The body is the vessel wall of a hob kettle that holds 2.5 L to the brim; heights run from the hob, and 100,000 are needed a year. Below, it joins a base pan of 188.8 mm inside diameter, whose rim is rolled in at 45° from 3.7 mm up and welded; above, a lid rests on a ring 86 to 89 mm across at 116 mm, with a 78 mm skirt and three sprung wire lobes that push outward with 3.9 N each, 8 mm below that ring, and must draw the wet lid down (friction 0.3). From a point on the axis 35 mm up, a spout with a 36 mm flange and 29.3 mm bore points 40° above the horizontal and is welded on 93.5 mm out, while opposite, 47° from the vertical and 94.9 mm out, a handle bracket needs a flat 21 mm across; they pull with up to 45 N and 60 N.

The wall holds boiling water and takes two welded fittings, so I choose 304 stainless, 0.6 mm thick. It is drawn as a bell, open below, because a closed pot would have to be necked in from 189 mm to 78 mm, which is slow work at this number. The shoulder is a sphere of 95.5 mm radius about the given point. Flats pressed into it come out round: 39 mm across for the spout's flange and 22 mm for the bracket. The port is 29 mm, just inside the spout's bore.

The neck is turned in. A 12° cone leads the lid's skirt to a throat of 78.4 mm, 6 mm below the seat. Under it the wall flares at 20°. As tan 20° = 0.36 is more than the wet friction of 0.3, the lobes slide outward and pull the lid onto its flat seat. The neck's end is curled, which turns the cut edge away from a hand that washes the inside.

The foot is flared to 188.8 mm and ends upright, so the base's rim can lock over its 45° step.

The part in CadQuery (millimetres):

```python
"""Body."""

from math import atan2, cos, degrees, radians, sin, sqrt, tan
import cadquery as cq

BODY_T, BASE_T = 0.6, 0.6
BASE_R, BASE_CORNER = 95, 1.8
BEAD_Z = 3.7
BEAD_BEND = 1
BEAD_ANGLE = 45
SHOULDER_R, SHOULDER_Z, SHOULDER_END = 95.5, 35, 26  # a sphere on the axis, down to that angle above its centre
HIP_R, HIP_ARC, WALL_R, WALL_ARC = 50, 19.5, 400, 6
SEAT_Z, SEAT_BLEND = 116, 20
THROAT_R, THROAT_DEPTH, THROAT_BEND, NECK_BEND = 39.2, 6, 2, 1.5
NECK_LEAD, NECK_FLARE, FLARE_L = 12, 20, 3  # a cone leads the lid's spring in; the flare below the throat is steep enough to draw the wet lid onto its seat, and doesn't lock dry
NECK_CURL, NECK_CURL_R = 135, 1.3  # turns the cut edge away from the hand
SPOUT_ANGLE, SPOUT_REACH, SPOUT_L = 40, 135, 41.5
PORT_D = 29
REAR_SPOT = 47
LAND_R = 11
LAND_REACH = sqrt(SHOULDER_R**2 - LAND_R**2)


def way(angle, length=1):
    return cq.Vector(length * cos(radians(angle)), length * sin(radians(angle)))


THROAT = cq.Vector(THROAT_R, SEAT_Z - THROAT_DEPTH)


def bend(corner, radius, start, end):
    """A rounded corner as (centre, radius, start angle, end angle); a negative radius bends outwards."""
    centre = corner - way((start + end) / 2, radius / cos(radians((start - end) / 2)))
    return centre, radius, start, end


def body_line():
    """The arcs of the outside, from the neck's curl to the flared foot; straight lines join those that don't touch."""
    neck = THROAT + way(NECK_FLARE - 90, FLARE_L)
    lip = cq.Vector(THROAT_R + THROAT_DEPTH * tan(radians(NECK_LEAD)), SEAT_Z)
    foot_r = BASE_R - BASE_T
    flare_side, lead_side = 180 + NECK_FLARE, 180 - NECK_LEAD

    # the seat's blend touches the flat seat and the shoulder
    rise = SEAT_Z - SEAT_BLEND - SHOULDER_Z
    brow = cq.Vector(sqrt((SHOULDER_R - SEAT_BLEND) ** 2 - rise**2), SEAT_Z - SEAT_BLEND)
    brow_end = degrees(atan2(rise, brow.x))

    shoulder = cq.Vector(0, SHOULDER_Z)
    hip = shoulder + way(SHOULDER_END, SHOULDER_R - HIP_R)
    hip_end = SHOULDER_END - HIP_ARC
    wall = hip + way(hip_end, HIP_R - WALL_R)
    wall_end = hip_end - WALL_ARC

    # the straight end of the wall meets the bead's slope
    foot = wall + way(wall_end, WALL_R)
    slope, lean = tan(radians(BEAD_ANGLE)), tan(radians(wall_end))
    flare_z = (foot_r + BEAD_Z * slope - foot.x - foot.y * lean) / (slope - lean)
    flare = cq.Vector(foot_r - (flare_z - BEAD_Z) * slope, flare_z)

    return [
        (neck + way(NECK_FLARE, NECK_CURL_R), NECK_CURL_R, flare_side + NECK_CURL, flare_side),
        bend(THROAT, THROAT_BEND, flare_side, lead_side),
        bend(lip, NECK_BEND, lead_side, 90),
        (brow, SEAT_BLEND, 90, brow_end),
        (shoulder, SHOULDER_R, brow_end, SHOULDER_END),
        (hip, HIP_R, SHOULDER_END, hip_end),
        (wall, WALL_R, hip_end, wall_end),
        bend(flare, -BODY_T, wall_end, BEAD_ANGLE),
        bend(cq.Vector(foot_r, BEAD_Z), BEAD_BEND, BEAD_ANGLE, 0),
    ]


def trace(sketch, at, arcs):
    """Draws the arcs, each as (start, middle, end), with lines across the gaps."""
    for start, middle, end in arcs:
        if (start - at).Length > 1e-6:
            sketch = sketch.lineTo(start.x, start.y)
        sketch = sketch.threePointArc(middle, end)
        at = end
    return sketch


def shell(line, t):
    """Sheet metal turned about Z: the line is its outside, and the metal lies within."""
    outside, inside = (
        [
            [centre + way(angle, radius - depth) for angle in (start, (start + end) / 2, end)]
            for centre, radius, start, end in line
        ]
        for depth in (0, t)
    )
    foot_r = BASE_R - BASE_T
    first = outside[0][0]
    sketch = trace(cq.Workplane("XZ").moveTo(first.x, first.y), first, outside)
    sketch = sketch.lineTo(foot_r, BASE_CORNER).lineTo(foot_r - t, BASE_CORNER)
    sketch = trace(sketch, cq.Vector(foot_r - t, BASE_CORNER), [arc[::-1] for arc in reversed(inside)])
    return sketch.close().revolve(360, (0, 0, 0), (0, 1, 0))


def shoulder_plane(angle, reach):
    """A plane square to a ray from the shoulder's centre, tilted from Z by the angle."""
    normal = cq.Vector(sin(radians(angle)), 0, cos(radians(angle)))
    return cq.Plane(cq.Vector(0, 0, SHOULDER_Z) + normal * reach, (0, 1, 0), normal)


def body_shell(line, t):
    """Like shell, with flat seats pressed in the shoulder for the spout and the rear bracket."""
    body = shell(line, t)
    for angle, reach in ((SPOUT_ANGLE - 90, SPOUT_REACH - SPOUT_L), (REAR_SPOT, LAND_REACH)):
        seat = shoulder_plane(angle, reach)
        bottom_r, top_r = (sqrt((SHOULDER_R - BODY_T / 2) ** 2 - (reach - depth) ** 2) for depth in (BODY_T, 0))
        disc = cq.Solid.makeCone(bottom_r, top_r, BODY_T, seat.origin - seat.zDir * BODY_T, seat.zDir)
        body = body.cut(cq.Workplane(seat).circle(30).extrude(10)).union(cq.Workplane(obj=disc))
    return body


body = body_shell(body_line(), BODY_T)
port = cq.Workplane(shoulder_plane(SPOUT_ANGLE - 90, SPOUT_REACH)).circle(PORT_D / 2).extrude(-SPOUT_REACH / 2)

result = body.cut(port)
```
